Where the lead leaves a small waterproof actuator, the case wall needs a seal that also spares the wires a sharp bend.

- Lead: three wires of 1.3 mm, side by side and touching, with their middle 1.3 mm above the notch's foot.
- Notch in the wall: 6.2 mm wide at the foot, 2.5 mm high, sides leaning in 3°, wall 1.3 mm thick. It is open below, and a flat cover with a sealing cord closes it.
- The seal must not pull out when someone tugs the lead, nor push in.
- The actuator tilts into its tray lead first, so outside the wall the seal may rise no more than 3 mm above the notch's foot and stand out no more than 4 mm.
- Mud, water and some grease.
- 30,000 a year.

Nitrile rubber suits both the water and the grease. It is pressed in a mould that parts at the wires' level, with a drawn core for the wires' opening.

The neck fills the 1.3 mm wall and is 0.3 mm larger than the notch in width and height. Closing the cover squeezes it, and that closes the opening, moulded to the wires' own size, onto them. Its underside is flat, so it lies evenly on the cover and the cord.

A flange inside, 7.6 mm wide and 0.9 mm thick, stops it from being pulled out. Outside, the boot is also 7.6 mm wide, so it can't be pushed in. It is only 2.6 mm high, which keeps it clear when the actuator tilts into the tray. Over its 2.6 mm length it tapers to 5.5 x 2.3 mm, so that it gives more toward the tip, where the wires bend.

The part in FreeCAD (millimetres):

```python
"""Grommet. Along z from the inner flange to the boot's tip; z = 0 is the wall's outer face.

y points up from the wires' middle, so the notch's foot is at y = -1.3.
"""

import math

import FreeCAD as App
import Part
from FreeCAD import Vector

SEAM_LOW = 3.0
WALL = 1.3
WIRE_D = 1.3
LEAD_Z = 4.3
NOTCH_W, NOTCH_H, NOTCH_DRAFT = 6.2, 2.5, 3  # low, so that the servo tilts lead first into a standard 41.5 x 21 tray
GROMMET_FLANGE, GROMMET_L, GROMMET_SQUEEZE = 0.9, 2.6, 0.3


def line(a, b):
    return Part.LineSegment(a, b).toShape()


def arc(a, b, c):
    return Part.Arc(a, b, c).toShape()


def blocks(z, length, width, y, radius):
    """The outline of a rounded rectangle with its middle at (0, y, z)."""
    edges = []
    dx, dy = length / 2 - radius, width / 2 - radius
    corners = [(dx, -dy, -90), (dx, dy, 0), (-dx, dy, 90), (-dx, -dy, 180)]
    arcs = []
    for cx, cy, start in corners:
        points = []
        for angle in (start, start + 45, start + 90):
            a = math.radians(angle)
            points.append(Vector(cx + radius * math.cos(a), y + cy + radius * math.sin(a), z))
        arcs.append(points)
    for i, points in enumerate(arcs):
        edges.append(arc(*points))
        edges.append(line(points[2], arcs[(i + 1) % 4][0]))
    return Part.Wire(edges)


def wire_way(z):
    """The section of the three-wire ribbon; the squeeze on the grommet's neck closes it onto the wires."""
    r = WIRE_D / 2
    h = WIRE_D / 4
    dx = math.sqrt(r**2 - h**2)
    p = [
        Vector(-WIRE_D + dx, h, z),
        Vector(-WIRE_D + dx, -h, z),
        Vector(-dx, -h, z),
        Vector(dx, -h, z),
        Vector(WIRE_D - dx, -h, z),
        Vector(WIRE_D - dx, h, z),
        Vector(dx, h, z),
        Vector(-dx, h, z),
    ]
    return Part.Face(Part.Wire([
        arc(p[0], Vector(-WIRE_D - r, 0, z), p[1]),
        line(p[1], p[2]),
        arc(p[2], Vector(0, -r, z), p[3]),
        line(p[3], p[4]),
        arc(p[4], Vector(WIRE_D + r, 0, z), p[5]),
        line(p[5], p[6]),
        arc(p[6], Vector(0, r, z), p[7]),
        line(p[7], p[0]),
    ]))


low, wide = SEAM_LOW - LEAD_Z, NOTCH_W + 1.4
flange = Part.Face(
    blocks(-WALL - GROMMET_FLANGE, wide, NOTCH_H + 0.8, low + (NOTCH_H + 0.8) / 2, 0.4)
).extrude(Vector(0, 0, GROMMET_FLANGE))

# the neck is squeezed in the notch; its flat underside lies on the cover and the seam ring
neck_h = NOTCH_H + GROMMET_SQUEEZE
foot = (NOTCH_W + GROMMET_SQUEEZE) / 2
top = foot - neck_h * math.tan(math.radians(NOTCH_DRAFT))
neck = Part.Face(Part.makePolygon([
    Vector(-foot, low, -WALL),
    Vector(foot, low, -WALL),
    Vector(top, low + neck_h, -WALL),
    Vector(-top, low + neck_h, -WALL),
    Vector(-foot, low, -WALL),
])).extrude(Vector(0, 0, WALL))

# the boot is wider than the notch, but only 0.1 higher
boot = Part.makeLoft([
    blocks(0, wide, -2 * low, 0, 0.4),
    blocks(GROMMET_L, 3 * WIRE_D + 1.6, WIRE_D + 1.0, 0, 0.8),
], True, True)

grommet = flange.multiFuse([neck, boot]).removeSplitter()
grommet = grommet.cut(wire_way(-GROMMET_L).extrude(Vector(0, 0, 2 * GROMMET_L))).removeSplitter()

result = grommet
Part.show(result)
```
